- Outer cover of a delivery robot's cargo lid; people see it and touch it.
- Datum: robot's centre on the ground; x across, y to the rear, z up.
- Fixed to a 2 mm aluminium plate with its top at z = 531.5, reaching x = ±141.8 and y = -111.5 to 200.8. M3 threads stand at x = ±82 and ±110, y = 152 and 168, up to z = 540.5.
- Adhesive foam on the plate, 10 mm thick, from x = -110 to 110 and y = -96 to -56, holds the front of the cover.
- A satellite receiver, 44 mm square, at (0, 90), reaches z = 545.5 and must receive through the cover.
- In front: a camera housing with an upright back at y = -116.6 and its roof at z = 543, to be met flush.
- Below: a rain gutter 302 mm wide over its outer lips, which are 5.5 mm wide and end at z = 527.1; its other edges reach up to z = 528.3.
- The lid turns 80° about y = 209, z = 525.
- Full sun, rain, -5 to 40 °C.
- 150 a year.

The receiver rules out metal and the sun rules out plain ABS, so I form the cover from 2.5 mm ASA. It needs no paint, and one simple tool will do.

The cover is 321 mm long and just under 295 mm wide, with a roof at z = 543, level with the camera housing. The front is cut off nearly upright at about y = -115, which leaves a gap of 1.6 mm at its foot and 2.5 mm at the roof. The lower edge stops at z = 529, just over the gutter. At the back water drips into it; at the sides it drips on the outer lip, and some of it runs down the outside of the body. The other sides slope at 45° and run into the roof with a large radius; they shed rain and release from the tool. Only trimmed level, they would end in a sharp 45° edge, which can scratch a hand, so I round the lower edge to a radius of 0.5 mm all round. That takes 0.7 mm off the cover at both sides and at the back.

The cover has no clearance to the plate in the brief. At z = 531.5 its underside lies at x = ±141.8 and y = 200.8, right on that plate's edge, and at -5 °C it shrinks another 0.2 mm onto it at each side. Paint or a little scatter in forming is enough to jam it. I therefore ask the plate's designer to make the plate 1 mm smaller at both sides and at the back, so that it ends at x = ±140.8 and y = 199.8. The cover is drawn for that plate: it has 1 mm of clearance there, and 0.8 mm at the sides at -5 °C.

The receiver stands 5 mm higher than the roof's underside. A raised field, about 156 x 168 mm, lifts the cover to z = 555 there and leaves 7 mm above it. Two low pads on it reach 557.

Eight 4 mm holes take M3 screws, all near the back. In full sun the dark cover can reach about 75 °C, 55 K more than when it was fitted. ASA then grows 275 mm x 55 K x 0.00009 = 1.4 mm forward from the screws. With no screws at the front it can grow that way: the foam gives, and of the gap of 1.6 mm about 0.2 mm is left.

The part in CadQuery (millimetres):

```python
"""Lid skin."""

import math
import cadquery as cq

ROOF_Z = 543
LID_Z = 529
LID_X = 148
LID_FRONT = -115
LID_BACK = 207
LID_T = 2.5
RAISED, RAISED_Y, RAISED_Z, RAISED_PADS = (156, 168), 70, 555, [(x, 80) for x in (-52, 52)]
LID_SCREWS = [(s * x, y) for s in (-1, 1) for x in (82, 110) for y in (152, 168)]


def block(x0, x1, y0, y1, z0, z1):
    return cq.Workplane(origin=(x0, y0, z0)).box(x1 - x0, y1 - y0, z1 - z0, centered=False)


def dome_wall(x0, x1, y0, y1, corner, z, height, taper, radius, wall=0):
    """A drafted body on a rounded rectangle at z, rounded at its top and a wall's thickness smaller."""
    by = wall / math.cos(math.radians(taper))
    plan = cq.Sketch().rect(x1 - x0 - 2 * by, y1 - y0 - 2 * by).vertices().fillet(corner - by)
    return (
        cq.Workplane(origin=((x0 + x1) / 2, (y0 + y1) / 2, z))
        .placeSketch(plan)
        .extrude(height - wall, taper=taper)
        .faces(">Z")
        .edges()
        .fillet(radius - wall)
    )


EDGE_R = 0.5  # of the lower edge, which hands touch


def lid_body(wall=0):
    """A crowned panel with a raised centre, cut off nearly upright at the camera housing."""
    low, w, h = LID_Z - 14, RAISED[0] / 2, RAISED[1] / 2
    grow = LID_Z - low
    front = (
        cq.Workplane("YZ", origin=(-170, 0, 0))
        .polyline([
            (LID_FRONT + wall - 1, low - 1),
            (250, low - 1),
            (250, ROOF_Z + 1),
            (LID_FRONT + wall + 1, ROOF_Z + 1),
        ])
        .close()
        .extrude(340)
    )
    body = (
        dome_wall(-LID_X - grow, LID_X + grow, -190 - grow, LID_BACK + grow, 45 + grow, low, ROOF_Z - low, 45, 40, wall)
        .intersect(front)
        .faces("<Y")
        .edges()
        .filter(lambda e: e.Center().z > low + 1)
        .fillet(5.5 - wall)
        .cut(block(-170, 170, -200, 250, low - 1, LID_Z))
        .union(dome_wall(-w - 3, w + 3, RAISED_Y - h - 3, RAISED_Y + h + 3, 18, ROOF_Z - 4, RAISED_Z - ROOF_Z + 4, 35, 5.5, wall))
    )
    for x, y in RAISED_PADS:
        body = body.union(dome_wall(x - 14, x + 14, y - 21, y + 21, 11, RAISED_Z - 4, 6, 45, 4, wall))
    return body


# outside of the rounded edge
edge = (
    block(-LID_X + 0.7, LID_X - 0.7, LID_FRONT + 0.05, LID_BACK - 0.7, LID_Z, RAISED_Z + 5)
    .edges("|Z and <Y")
    .fillet(8)
    .edges("|Z and >Y")
    .fillet(44.3)
    .faces("<Z")
    .edges()
    .fillet(EDGE_R)
)

screw_holes = cq.Workplane(origin=(0, 0, ROOF_Z)).pushPoints(LID_SCREWS).circle(4 / 2).extrude(-5)

lid = (
    lid_body()
    .cut(lid_body(LID_T))
    .intersect(edge)  # rounds the lower edge
    .cut(screw_holes)
)

result = lid
```
